In each finger of a prosthetic hand, a slider pulls the finger shut through a short link. From the slider's 2.5 mm hardened pin as datum, the finger's 3 mm hardened pin lies 12 mm away; that pin has to stay fast in the link, since it slides in a slot of the finger. The slider is 6.95 mm across and has a slot 3.2 mm wide, with its floor 2.8 mm below the pin; the finger's pocket is 3.4 mm wide. A small coil spring presses on the link's far end and shouldn't change length as the link turns. Leaning on the fingertip pulls with 570 N. The joint is open to splashes, and 800 links are needed a year.

The link turns on a hardened pin under high load, with no room for a bush. Phosphor bronze can run on the pin directly, at 570/(2.5 x 3) = 76 MPa of slow bearing pressure. It is cut from 3 mm plate by laser, which leaves 0.2 mm of play in the slider's slot, and both eyes are then reamed.

The slider's eye is reamed to 2.55 mm so that it turns. The other is 2.98 mm and grips the 3 mm pin.

Both eyes are 5 mm across, so the one in the slider clears the slot's floor by 0.3 mm. They are round about their pins, so the spring keeps its length as the link swings.

The weakest section is beside the pressed pin: 570/((5 - 2.98) x 3) = 94 MPa. The shank, 3 mm wide, sees 63 MPa. Small fillets join it to the eyes.

CAD program (CadQuery, mm):

```python
"""Drive link. The origin is on the axis that the finger turns about, X to the back of the hand, Y to the fingertip; the slider's pin, the datum, is at (-12, 0.66)."""

import math
import cadquery as cq

CROSS_FREE = 2.55
SLOT_PIN_TIGHT = 2.98
DRIVE_PIN = (-9.5, 12.4)
DRIVE_LINK, DRIVE_LINK_T, DRIVE_EYE_R = 12, 3, 2.5
SCREW_Y = -12
SLIDER_Z = DRIVE_PIN[1] - math.sqrt(DRIVE_LINK ** 2 - (DRIVE_PIN[0] - SCREW_Y) ** 2)

thickness = DRIVE_LINK_T
eye_r = DRIVE_EYE_R
shank_r = 1.5

# The link stands along Y, with the slider's eye on the origin
shank = cq.Workplane("XY").center(0, DRIVE_LINK / 2).rect(2 * shank_r, DRIVE_LINK).extrude(thickness)
plate = (
    cq.Workplane("XY")
    .pushPoints([(0, 0), (0, DRIVE_LINK)])
    .circle(eye_r)
    .extrude(thickness)
    .union(shank)
)

# Roots of the shank, where it meets the eyes
plate = (
    plate.edges("|Z")
    .edges(cq.selectors.BoxSelector((-2, 1, -1), (2, DRIVE_LINK - 1, thickness + 1)))
    .fillet(1.5)
)

plate = (
    plate.faces(">Z").workplane(origin=(0, 0, 0)).hole(CROSS_FREE)
    .faces(">Z").workplane(origin=(0, DRIVE_LINK, 0)).hole(SLOT_PIN_TIGHT)
)

# Lean the link over to the drive pin
lean = math.degrees(math.asin((DRIVE_PIN[0] - SCREW_Y) / DRIVE_LINK))
result = plate.rotate((0, 0, 0), (0, 0, 1), -lean).translate((SCREW_Y, SLIDER_Z, 0))
```
